A condenser capsule has a stretched film and, 40 µm behind it, a fixed electrode. Design the electrode.

Datum: its front face, which is lapped flush with the plastic holder.

- The holder's pocket is 24.16 mm across, with a ledge 4 mm behind the datum. The ledge's opening is 21.5 across and 1.2 deep.
- The film is free over 23 mm. Capacitance should be at least 65 pF.
- Air behind the film must be able to move, or the film is damped too much.
- Some sound must also come through from the back, spread over the plate, to make the microphone directional.
- Behind it lies felt, 1.5 thick with a 4.5 mm central hole, to be squeezed to 1.2 mm by a 1 mm cover.
- An M2 x 4 screw from behind holds the cover and connects the plate's voltage.

Output: 20,000 a year.

Brass C360 turns, drills and taps quickly, and needs no plating that lapping could cut through. The disc is 24 mm across and 4 thick, turned from bar and ground before it is bonded and lapped.

The face has 90 holes of 1.1 mm in five rings. They take about 86 of the 415 mm² under the film; the rest gives about 73 pF at 40 µm. Sixty-six are blind, 3.3 mm deep, and only give the air somewhere to go. Twenty-four go right through, four in each sixth of the plate, to let sound in from behind. The outermost ring, at 10 mm radius, still opens inside the ledge.

A boss at the back, 4.5 mm across and 1.2 high, centres the felt and stops the cover at the right squeeze. Its M2 thread takes 3 mm of screw, and the drill ends 0.6 mm short of the front. The boss partly covers the innermost ring, so those holes are all blind.

The part in CadQuery (millimetres):

```python
"""Backplate. It is bonded on the holder's ledge and lapped flush with the holder's front, so that only the 40 µm spacer under the film's edge sets the gap.
The boss is its terminal. Z = 0 is the back of the disc, on the ledge; the datum, its front face, is at Z = 4."""

import math

import cadquery as cq

PLATE_D, PLATE_T, PLATE_HOLE, BLIND_DEPTH, PLATE_RINGS = 24, 4, 1.1, 3.3, (2.4, 4.3, 6.2, 8.1, 10)
SECTORS, THROUGH = 6, ((2, 1), (3, 0), (5, 1), (5, 3))  # ring and place of each sector's through holes
BOSS_D, BOSS_H, BOSS_THREAD_L, BOSS_DRILL_L = 4.5, 1.2, 3.6, 4.6


def turned(*points):
    """Revolves an outline of (radius, height) about Z."""
    return cq.Workplane("XZ").polyline(points).close().revolve(360, (0, 0, 0), (0, 1, 0))


def sector_holes(through):
    places = [(r, 2 * math.pi / SECTORS * (sector + k / ring))
              for sector in range(SECTORS)
              for ring, r in enumerate(PLATE_RINGS, 1) for k in range(ring) if ((ring, k) in THROUGH) == through]
    return [(r * math.cos(a), r * math.sin(a)) for r, a in places]


thread, tip = BOSS_THREAD_L - BOSS_H, BOSS_DRILL_L - BOSS_H
plate = (
    cq.Workplane("XY").circle(PLATE_D / 2).extrude(PLATE_T)
    .union(cq.Workplane("XY").circle(BOSS_D / 2).extrude(-BOSS_H))
    .cut(turned((0, -BOSS_H), (1, -BOSS_H), (1, thread), (0.8, thread), (0.8, tip - 0.3), (0, tip)))  # M2
    .faces(">Z").workplane(origin=(0, 0, PLATE_T))
    .pushPoints(sector_holes(True)).hole(PLATE_HOLE)
    .faces(">Z").workplane(origin=(0, 0, PLATE_T))
    .pushPoints(sector_holes(False)).hole(PLATE_HOLE, BLIND_DEPTH)
)

result = plate
```
